A prosthetic hand bends at the wrist and locks there. This part joins the hand's neck to the plug that enters the forearm. Datum: the bending axis (y, plus to the thumb's side) where it crosses the forearm's axis; z to the hand, x to the palm.

- Neck: 26 mm wide, 9.5 mm radius, swings 30 degrees each way. Let into its thumb side, and flush with it, is a 4 mm steel plate for the lock, which reaches 12.7 mm from the axis toward the forearm. A 4.97 mm steel pivot stands 2.8 mm out of each side, behind a 5.7 mm screw head.
- Plug: flat face at z -16.5, 12 mm bore, holes for M2.5 screws at x and y ±8.5. The screws come from below and reach z -13.5.
- Lock plunger, thumb's side: M8 x 1, 7 mm of thread, at x 10.8, z -3.9. It takes 1,220 N sideways.
- A 3 mm stop pin sits on the other side at x 0, z -7.5.
- A 10 mm rubber liner passes through the middle.
- The forearm's ring lies at z -13, outside radius 20.7; don't touch it.
- Sweat and splashes. 150 a year.

The part has to carry a locked wrist on two short pivots, so I mill it in one piece from 7075 aluminium, then polish it. It still needs a clear anodised coat against sweat.

A disc 39.4 mm across and 3.5 mm thick sits on the plug. A 2 mm spigot, 11.97 mm across, centres it in the plug's bore, so the four screws only clamp. Two cheeks stand 26.3 mm apart and leave the neck 0.15 mm on each side.

The far cheek is 2.5 mm thick. The thumb's cheek is 7 mm, because the plunger's thread needs that length, and its boss keeps 2 mm of metal round the M8. A 7 mm well lets the pivot's screw head into this cheek and leaves 2.5 mm of bearing. There 1,220 N presses on 5 x 2.5 mm, or 98 MPa, far below the alloy's yield of about 500.

The boss reaches out over the forearm's ring, so its underside is raised 0.5 mm above it.

The part in build123d (millimetres):

```python
"""Wrist yoke."""

import math
from build123d import *

SHAFT_D = 3
PLAY = 0.03
PRESS = 0.02
NECK_HALF = 13
YOKE_THICK, YOKE_R, YOKE_D, YOKE_BASE, YOKE_SIDE = 2.5, 4.5, 39.4, 3.5, 0.15
YOKE_SPIGOT = 2
YOKE_BORE = 10
TRUNNION_D = 5
LOCK_R = 11.5
LOCK_ANGLE = 70
LOCK_THREAD = 8
LOCK_BOSS = 7
LOCK_BOSS_R = 6
STOP_AT = 7.5
COLLAR_FACE = -13
RING_HIGH = 3.6
CONTACT_D = 12
PLUG_FACE = COLLAR_FACE - YOKE_BASE
PLUG_SCREWS = [(x, y) for x in (-8.5, 8.5) for y in (-8.5, 8.5)]
UP = (Align.CENTER, Align.CENTER, Align.MIN)
DOWN = (Align.CENTER, Align.CENTER, Align.MAX)


def outline(plane, points):
    """A polygon on the plane. A third number rounds that corner."""
    face = Face(Wire.make_polygon([p[:2] for p in points]))
    for p in points:
        if len(p) > 2:
            face = face.fillet_2d(p[2], [min(face.vertices(), key=lambda v: math.dist((v.X, v.Y), p[:2]))])
    return plane * (face if face.normal_at().Z > 0 else -face)


def oblong(plane, u0, u1, v0, v1, r=0):
    return outline(plane, [(u, v, r) if r else (u, v) for u, v in ((u0, v0), (u1, v0), (u1, v1), (u0, v1))])


def polar(r, angle, centre=(0, 0)):
    return centre[0] + r * math.cos(math.radians(angle)), centre[1] + r * math.sin(math.radians(angle))


def tangent(point, r, side, centre=(0, 0)):
    """Where a line from the point touches the circle, on its left (1) or right (-1) as seen from the centre."""
    dx, dy = point[0] - centre[0], point[1] - centre[1]
    return polar(r, math.degrees(math.atan2(dy, dx) + side * math.acos(r / math.hypot(dx, dy))), centre)


ALONG_Y = Rot(-90, 0, 0)


def at_side(point, y=0):
    return Pos(point[0], y, point[1])


LOCK_AT = polar(LOCK_R, LOCK_ANGLE - 90)  # in the yoke: x, z
YOKE_INSIDE = NECK_HALF + YOKE_SIDE
YOKE_FEET = (-5, 8)  # of a cheek, toward the back and toward the palm
YOKE_EAVES, SCREW_WELL = COLLAR_FACE + 0.5, 7  # under the lock's boss, where it overhangs the ring nut; in the thick cheek


def cheek_outline(side, more=0.0):
    """From the back knee over the round top, and on the thumb's side over the lock's boss: x, z, and the radius of an arc that ends there."""
    r, boss, knee = YOKE_R + more, LOCK_BOSS_R + more, COLLAR_FACE + RING_HIGH
    back, palm = (YOKE_FEET[0] - more, knee), (YOKE_FEET[1] + more if side < 0 else LOCK_AT[0] + boss, knee)
    slope = LOCK_ANGLE - 90 + math.degrees(math.acos((YOKE_R - LOCK_BOSS_R) / LOCK_R))
    top = [(*tangent(palm, r, 1), r)] if side < 0 else [(*polar(r, slope), r), polar(boss, slope, LOCK_AT), (*polar(boss, 0, LOCK_AT), boss)]
    return [back, tangent(back, r, -1), *top, palm]


with BuildPart() as yoke:
    for side, thick, foot in ((-1, YOKE_THICK, COLLAR_FACE), (1, LOCK_BOSS, YOKE_EAVES)):
        top = cheek_outline(side)
        with BuildSketch(Plane.XZ.offset(-side * YOKE_INSIDE)):
            with BuildLine():
                for a, b in zip(top, top[1:]):
                    RadiusArc(a[:2], b[:2], b[2]) if len(b) > 2 else Line(a[:2], b)
                Polyline(top[-1], (top[-1][0], foot), (top[0][0], foot), top[0])
            make_face()
        extrude(amount=thick, dir=(0, side, 0))
    with BuildSketch(Plane.XY.offset(COLLAR_FACE)):
        add(oblong(Plane.XY, YOKE_FEET[0], YOKE_D, YOKE_INSIDE, YOKE_D))
        Circle(YOKE_D / 2, mode=Mode.INTERSECT)
    extrude(amount=YOKE_EAVES - COLLAR_FACE)
    with Locations((0, 0, COLLAR_FACE)):
        Cylinder(YOKE_D / 2, YOKE_BASE, align=DOWN)
    with Locations((0, 0, PLUG_FACE)):
        Cylinder((CONTACT_D - PLAY) / 2, YOKE_SPIGOT, align=DOWN)
    chamfer(yoke.edges().filter_by(GeomType.CIRCLE).sort_by(Axis.Z)[0], 0.4)
    with Locations((0, 0, COLLAR_FACE)):
        Hole(YOKE_BORE / 2, YOKE_BASE + YOKE_SPIGOT)
    with Locations([(*p, COLLAR_FACE) for p in PLUG_SCREWS]):
        Hole(1.25, YOKE_BASE)
    with Locations(ALONG_Y):
        Hole(TRUNNION_D / 2)
    for side, at, y, d in ((1, (0, 0), YOKE_INSIDE + YOKE_THICK, SCREW_WELL), (1, LOCK_AT, YOKE_INSIDE, LOCK_THREAD), (-1, (0, -STOP_AT), YOKE_INSIDE, SHAFT_D - PRESS)):
        with Locations(at_side(at, side * y) * Rot(-90 * side, 0, 0)):
            Cylinder(d / 2, LOCK_BOSS, align=UP, mode=Mode.SUBTRACT)

result = yoke.part
```
